A robot's leg actuator has a spinning screw nut that runs in one thrust bearing, 30 × 47 × 9 mm. This part holds the bearing's inner ring against a shoulder on the nut, and all of the rod's push, up to 8.2 kN, passes through it. Ahead of the bearing the nut carries an M30 × 1 thread, 6 mm long. The inner ring's face ends at 35.4 mm diameter and the standing outer ring begins at 35.5 mm. A fixed ring with a 44 mm bore surrounds the space. It turns at up to 3,600 rpm in both directions, and must come off again for service from the front, down that bore. 400 are needed a year.

The push must enter the inner ring without touching the outer one close beside it. So the nut bears on a raised collar of 35.1 mm diameter and 0.5 mm height. The collar's area is 261 mm², so 8.2 kN press on it with 31 MPa.

Above the collar the body widens to 40 mm, which leaves 2 mm to the fixed ring all round. It is 6 mm high and uses the whole thread. Below the slot 4.5 mm of thread remain; at half the pitch in shear, 8,200 / (π × 30 × 4.5 × 0.5) gives 39 MPa. That is little for 42CrMo4, which also stands repeated tightening.

The only way in is from the front, so a slot 4 mm wide and 1.5 mm deep runs across the front face for a socket spanner. It is symmetrical and leaves the nut balanced. Nothing in the nut's shape keeps it from unscrewing as the motor reverses, so it goes on with low-strength threadlocker, on threads free of oil and with none let into the bearing; the spanner can still break that loose. The model's first note asks for all of this. Face and thread are turned in one chucking, so that the collar sits square to the thread; the slot is milled afterwards, and the nut is blackened.

CAD program (CadQuery, mm):

```python
"""Heavy lock nut. Clamps the thrust bearing's inner ring on the roller nut; the slots take a socket spanner.
It goes on with low-strength threadlocker, on threads free of oil and with none let into the bearing."""

import cadquery as cq

BEARINGS = {"QJ906": (30, 47, 9)}
SPANNER_SLOT = 1.5

d = 54
nut = 30
front = "QJ906"
collar = nut + 0.3 * (BEARINGS[front][1] - nut)
outside = round(nut + 0.58 * (BEARINGS[front][1] - nut))

result = (
    cq.Workplane("XY", origin=(0, 0, 0.5))
    .circle(outside / 2)
    .extrude(5.5)
    .faces(">Z")
    .edges()
    .chamfer(0.3)
    .union(cq.Workplane("XY").circle(collar / 2).extrude(0.5))
    .cut(cq.Workplane("XY").circle(nut / 2).extrude(6))
    .cut(cq.Workplane("XY", origin=(0, 0, 6 - SPANNER_SLOT)).rect(4, 2 * d).extrude(SPANNER_SLOT))
)
```
